- Turns the wrist-bend reducer of a robot, while the drive of the next axis runs through its middle.
- Datum z = 0: the point where its axis crosses the driven wheel's at 90°. The pinion lies toward −z.
- Driven wheel: 44 straight bevel teeth, module 2.5, face 15; ratio 1.69.
- Bearing pair 30 × 62 × 32, from z = −130 to −162, to be clamped on the pinion by an M30 × 1.5 nut 9 mm thick.
- The drive arrives at z = −197 through a sliding involute spline: 39 teeth, module 0.7, 14 long.
- Inner shaft Ø17, turning separately, guided by a needle bearing 17 × 23 × 12 near the teeth and a Ø20 × 13 bush at the tail.
- Room: Ø48 from z = −130 to −75, wider from there to the teeth.
- Torque 21 N m, peak 53, at 1,270 rpm, in grease.
- Yearly need: 1,000.

Gear, shaft and spline are one piece here, because a joint between them would cost wall round the inner shaft. It is turned from 16MnCr5, its 26 straight teeth are milled gap by gap, and it is case-hardened ahead of the thread, which stays soft.

From the teeth back, the diameters step down: a Ø44 body whose end is the bearing's shoulder, the Ø30 seat, the M30 thread, then the spline. The spline's tips are Ø28.3, so the lock nut slips over them.

The bore is Ø19, opened to Ø23 for the needle bearing and to Ø20 for the tail bush. The thinnest place is under the spline, 25.5 outside and 20 inside. At 53 N m the shear there is about 26 MPa.

CAD program (build123d, mm):

```python
"""Bevel pinion."""

import math
from collections import namedtuple
from build123d import *

X, Y, Z = Vector(1, 0, 0), Vector(0, 1, 0), Vector(0, 0, 1)
CUT = Mode.SUBTRACT
STOCK = 3
LEAD_IN = 0.5
SLIP_FIT = 0.01
BEARING_FIT = 0.012
GROOVE_WIDTH = 4
GROOVE_DEPTH = 2.3
PITCH = {3: 0.5, 4: 0.7, 5: 0.8, 6: 1, 8: 1.25, 10: 1.5, 12: 1.75, 16: 2, 20: 2.5, 24: 3, 30: 1.5}
TAP_DRILL = {3: 2.5, 4: 3.3, 5: 4.2, 6: 5, 8: 6.8, 10: 8.5, 12: 10.2, 16: 14, 20: 17.5, 24: 21}
NECK_BEARING = -130
Gear = namedtuple("Gear", "module teeth wide bore")
BEVEL_PINION = Gear(2.5, 26, 15, 19)
BEVEL_WHEEL = Gear(2.5, 44, 15, 22)
BACKLASH = 0.1
Splining = namedtuple("Splining", "module teeth wide neck")
SPLINES = {"J4": Splining(1, 42, 20, 10), "J5": Splining(0.7, 39, 14, 10), "J6": Splining(0.7, 22, 10, 8), "mitre": Splining(0.7, 22, 8, 8)}
SPLINE_LONG = {name: spline.wide + spline.neck for name, spline in SPLINES.items()}
SPLINE_LASH = 0.03
PINION_THREAD, PINION_THREAD_X = 30, (-173, -164)  # the lock nut slips over the spline
PINION_TAIL = PINION_THREAD_X[0] - SPLINE_LONG["J5"]


def spaced(count, first=0):
    return tuple(first + k * 360 / count for k in range(count))


BEARINGS = {"6003": (17, 35, 10), "6012": (60, 95, 18), "6806": (30, 42, 7), "16013": (65, 100, 11), "6909": (45, 68, 12), "3203": (17, 40, 17.5), "7206": (30, 62, 32), "HK1712": (17, 23, 12)}


def polar(r, angle, centre=(0, 0)):
    return centre[0] + r * math.cos(math.radians(angle)), centre[1] + r * math.sin(math.radians(angle))


def across(axis, level):
    """The sketch plane square to an axis; its coordinates are the other two, in the order x, y, z."""
    return Plane(axis * level, x_dir=Y if axis == X else X, z_dir=-Y if axis == Y else axis)


def spot(axis, level, place=(0, 0)):
    return across(axis, level).from_local_coords(tuple(place))


def corners(u, v, centre=(0, 0)):
    return [(centre[0] + a * u, centre[1] + b * v) for a, b in ((1, 1), (-1, 1), (-1, -1), (1, -1))]


def stand(at, out, toward=None):
    """The place of a piece whose z looks along out and whose x looks along toward."""
    return Plane(at, x_dir=toward or (Y if abs(out.X) > 0.9 else X - out * out.X), z_dir=out).location


def outline(points, radius=0):
    """A polygon through (u, v) or (u, v, corner radius)."""
    with BuildSketch() as sketch:
        turn = sum(a[0] * b[1] - b[0] * a[1] for a, b in zip(points, [*points[1:], points[0]]))
        Polygon(*[tuple(p[:2]) for p in (points if turn > 0 else points[::-1])], align=None)
        radii = {tuple(p[:2]): p[2] if len(p) > 2 else radius for p in points}
        for r in sorted(set(radii.values()) - {0}):
            fillet([v for v in sketch.vertices() if any(size == r and math.dist((v.X, v.Y), p) < 1e-6 for p, size in radii.items())], r)
    return sketch.sketch


def prism(sketch, axis, start, end, mode=Mode.ADD, taper=0):
    extrude(across(axis, start) * sketch, abs(end - start), dir=axis if end > start else -axis, taper=taper, mode=mode)


def turned(profile, axis=Z, centre=(0, 0), mode=Mode.ADD):
    """Revolves a profile of (radius, place along the axis[, corner radius])."""
    origin, radial = spot(axis, 0, centre), -X if axis == Z else -Z
    revolve(Plane(origin, x_dir=radial, z_dir=radial.cross(axis)) * outline(profile), Axis(origin, axis), mode=mode)


def sleeve(bore, d, start, end, edge=0):
    """The profile of a plain ring with broken edges."""
    r0, r1 = bore / 2, d / 2
    if not edge:
        return [(r0, start), (r1, start), (r1, end), (r0, end)]
    inside = [(r0 + edge, end), (r0, end - edge), (r0, start + edge), (r0 + edge, start)] if bore else [(0, end), (0, start)]
    return [(r1 - edge, start), (r1, start + edge), (r1, end - edge), (r1 - edge, end), *inside]


Facing = namedtuple("Facing", "name at out d inner rise", defaults=(0, STOCK))
Pad = namedtuple("Pad", "name at out along long wide rise", defaults=(STOCK,))
Bore = namedtuple("Bore", "name at out d depth cored", defaults=(0,))
Groove = namedtuple("Groove", "name at out r")
Nosing = namedtuple("Nosing", "name at out d size")
Drilled = namedtuple("Drilled", "name points out d depth sink rise", defaults=(0, 0))
Tapped = namedtuple("Tapped", "name points out d depth drilled", defaults=(0,))
Reamed = namedtuple("Reamed", "name points out d depth")
KeySeat = namedtuple("KeySeat", "name at out along long wide depth")


def drill_size(cut):
    """Diameter and depth of the drill that opens a hole."""
    if isinstance(cut, Tapped):
        return TAP_DRILL[cut.d], cut.drilled or cut.depth + 3 * PITCH[cut.d]
    if isinstance(cut, Reamed):
        return (cut.d - 0.2, cut.depth + 0.5) if cut.d <= 13 else (cut.d - 0.5, cut.depth)
    return cut.d, cut.depth


def room_of(cut):
    """The metal that one feature takes away, about its own origin."""
    with BuildPart() as room:
        if isinstance(cut, Facing):
            turned(sleeve(cut.inner, cut.d, 0, cut.rise + 1))
        elif isinstance(cut, Pad):
            prism(outline(corners(cut.long / 2, cut.wide / 2), 10), Z, 0, cut.rise + 1)
        elif isinstance(cut, Bore):
            turned([(0, 0), (cut.d / 2 + LEAD_IN, 0), (cut.d / 2, -LEAD_IN), (cut.d / 2, -cut.depth), (0, -cut.depth)])
        elif isinstance(cut, Groove):
            turned(sleeve(2 * cut.r - GROOVE_WIDTH, 2 * cut.r + GROOVE_WIDTH, -GROOVE_DEPTH, 0))
        elif isinstance(cut, Nosing):
            turned([(cut.d / 2 - cut.size, 0), (cut.d / 2 + 1, 0), (cut.d / 2 + 1, -cut.size - 1)])
        elif isinstance(cut, KeySeat):
            with BuildSketch(Plane.XY.offset(1)):
                SlotOverall(cut.long, cut.wide)
            extrude(amount=-cut.depth - 1)
        else:
            d, depth = drill_size(cut)
            point = [(d / 2, -depth), (0, -depth - 0.3 * d)]
            if not isinstance(cut, Drilled):
                turned([(0, 1), (cut.d / 2, 1), (cut.d / 2, -cut.depth), (d / 2, -cut.depth), *(point if depth > cut.depth else point[1:])])
            elif cut.sink:
                turned([(0, cut.rise + 1), (cut.sink / 2, cut.rise + 1), (cut.sink / 2, 0), (d / 2, 0), *point])
            else:
                turned([(0, 1), (d / 2, 1), *point])
    return room.part.solid()


def machine(cuts):
    """Cuts a list of machined features from the piece that is being built."""
    rooms = []
    for cut in cuts:
        room = room_of(cut)
        rooms += [stand(at, cut.out, getattr(cut, "along", None)) * room for at in (cut.points if hasattr(cut, "points") else [cut.at])]
    if rooms:
        add(rooms, mode=CUT)


def involute(pitch_r, half_thick, r):
    """Half the angle that a 20 degree tooth spans at radius r."""
    base = pitch_r * math.cos(math.radians(20))
    roll = [math.tan(a) - a for a in (math.acos(base / pitch_r), math.acos(min(base / r, 1)))]
    return half_thick / pitch_r + roll[0] - roll[1]


def spur_teeth(blank, gear, start, backlash=BACKLASH):
    """Turns the rim of a blank into the teeth of a spur gear or a spline; a tooth stands on +x."""
    pitch_r = gear.module * gear.teeth / 2
    root, over = pitch_r - 1.25 * gear.module, pitch_r + 1.2 * gear.module
    radii = [root + (over - root) * k / 6 for k in range(7)]
    flank = [polar(r, -math.degrees(involute(pitch_r, math.pi * gear.module / 4 - backlash / 2, r))) for r in radii]
    other = [(u, -v) for u, v in flank]
    with BuildSketch(Plane.XY.offset(start - 1), mode=Mode.PRIVATE) as section:
        with BuildLine():
            add(Edge.make_spline_approx(flank))
            Line(flank[-1], other[-1])
            add(Edge.make_spline_approx(other))
            ThreePointArc(other[0], (root, 0), flank[0])
        make_face()
    tooth = (blank.part & extrude(section.sketch, gear.wide + 2, dir=Z, mode=Mode.PRIVATE)).solid()
    turned(sleeve(2 * root, 2 * over, start - 1, start + gear.wide + 1), mode=CUT)
    add(blank.solid().fuse(*[Rot(0, 0, angle) * tooth for angle in spaced(gear.teeth)], glue=True), clean=False, mode=Mode.REPLACE)


def on_cone(gear, mate, height, share=1):
    """Radius and z of the point that stands height above a bevel gear's pitch cone; share is 1 at the heel. The apex is the origin."""
    cone = math.atan2(gear.teeth, mate.teeth)
    return share * (gear.module * gear.teeth / 2 + height * math.cos(cone)), share * (height * math.sin(cone) - gear.module * mate.teeth / 2)


def toe_share(gear, mate):
    return 1 - 2 * gear.wide / (gear.module * math.hypot(gear.teeth, mate.teeth))


def bevel_rim(gear, mate):
    """The toothed part of a bevel blank with stub teeth, from under the heel to the toe's tip."""
    return [on_cone(gear, mate, -1.6 * gear.module), on_cone(gear, mate, 0.8 * gear.module), on_cone(gear, mate, 0.8 * gear.module, toe_share(gear, mate))]


def bevel_flank(gear, mate, count=7):
    """Points from root to tip on one flank of the gap on +x, at the heel."""
    back_r = gear.module * gear.teeth / 2 / math.cos(math.atan2(gear.teeth, mate.teeth))
    points = []
    for k in range(count):
        r = back_r + gear.module * (2 * k / (count - 1) - 1)
        angle = math.pi * gear.module / 2 / back_r - involute(back_r, math.pi * gear.module / 4 - BACKLASH / 2, r)
        radius, z = on_cone(gear, mate, r * math.cos(angle) - back_r)
        points.append(Vector(radius, r * math.sin(angle), z))
    return points


def bevel_teeth(gear, mate):
    """Cuts straight bevel teeth into a blank; a tooth stands on +x."""
    sections = []
    for share in (toe_share(gear, mate) - 0.2, 1.15):
        flank = [p * share for p in bevel_flank(gear, mate)]
        other = [Vector(p.X, -p.Y, p.Z) for p in flank]
        with BuildLine() as section:
            add(Edge.make_spline_approx(flank))
            Line(flank[-1], other[-1])
            add(Edge.make_spline_approx(other[::-1]))
            Line(other[0], flank[0])
        sections.append(section.wire())
    gap = Solid.make_loft(sections, ruled=True)
    add([Rot(0, 0, angle) * gap for angle in spaced(gear.teeth, 180 / gear.teeth)], mode=CUT)


NECK_BEARING_END = NECK_BEARING - BEARINGS["7206"][2]


def mouth(d, z, way, edge=LEAD_IN):
    """The chamfered mouth of a bore at z, from the face inward; way is +1 if the bore runs toward +z."""
    return [(d / 2 + edge, z), (d / 2, z + way * edge)]


def nose(d, z, way, edge=LEAD_IN):
    """The chamfered end of a seat at z, from the face onward."""
    return [(d / 2 - edge, z), (d / 2, z + way * edge)]


def spline_neck(spline):
    return spline.module * (spline.teeth - 2.5) - 0.1


def splined_end(spline, z, way):
    """The blank of a spline and its neck, from the shaft's end at z up to the shoulder."""
    tip, neck, last = spline.module * (spline.teeth + 1.4), spline_neck(spline), z + way * spline.wide
    return [*nose(tip, z, way), (tip / 2, last), (neck / 2, last), (neck / 2, last + way * spline.neck)]


def splined_piece(profile, splines, cuts=()):
    """splines lists each spline with the z at which it starts."""
    with BuildPart() as part:
        turned(profile)
        machine(cuts)
        for spline, start in splines:
            spur_teeth(part, spline, start, SPLINE_LASH)
    return part.part


BEVEL_PINION_RIM = bevel_rim(BEVEL_PINION, BEVEL_WHEEL)
NEEDLE_SEAT = -54
NEEDLE_BORE = BEARINGS["HK1712"][1] - 2 * BEARING_FIT
PINION_JOURNAL, THREAD_RELIEF = BEARINGS["7206"][0] - SLIP_FIT, PINION_THREAD - 2.5
TAIL_BUSH_D = 20
TAIL_BUSH_LONG = 13
BEVEL_PINION_PROFILE = [
    *splined_end(SPLINES["J5"], PINION_TAIL, 1), *nose(PINION_THREAD, PINION_THREAD_X[0], 1, 0.8), (PINION_THREAD / 2, PINION_THREAD_X[1]),
    (THREAD_RELIEF / 2, PINION_THREAD_X[1]), (THREAD_RELIEF / 2, NECK_BEARING_END + 1), (PINION_JOURNAL / 2, NECK_BEARING_END + 1),
    (PINION_JOURNAL / 2, NECK_BEARING), (22, NECK_BEARING), (22, -62), (BEVEL_PINION_RIM[0][0], -62), *BEVEL_PINION_RIM,
    *mouth(NEEDLE_BORE, BEVEL_PINION_RIM[2][1], -1), (NEEDLE_BORE / 2, NEEDLE_SEAT), (BEVEL_PINION.bore / 2, NEEDLE_SEAT),
    (BEVEL_PINION.bore / 2, PINION_TAIL + TAIL_BUSH_LONG + 1), (TAIL_BUSH_D / 2, PINION_TAIL + TAIL_BUSH_LONG + 1), *mouth(TAIL_BUSH_D, PINION_TAIL, 1)[::-1],
]
BEVEL_PINION_SPLINES = [(SPLINES["J5"], PINION_TAIL)]

with BuildPart() as gear:
    add(splined_piece(BEVEL_PINION_PROFILE, BEVEL_PINION_SPLINES))
    bevel_teeth(BEVEL_PINION, BEVEL_WHEEL)

result = gear.part
```
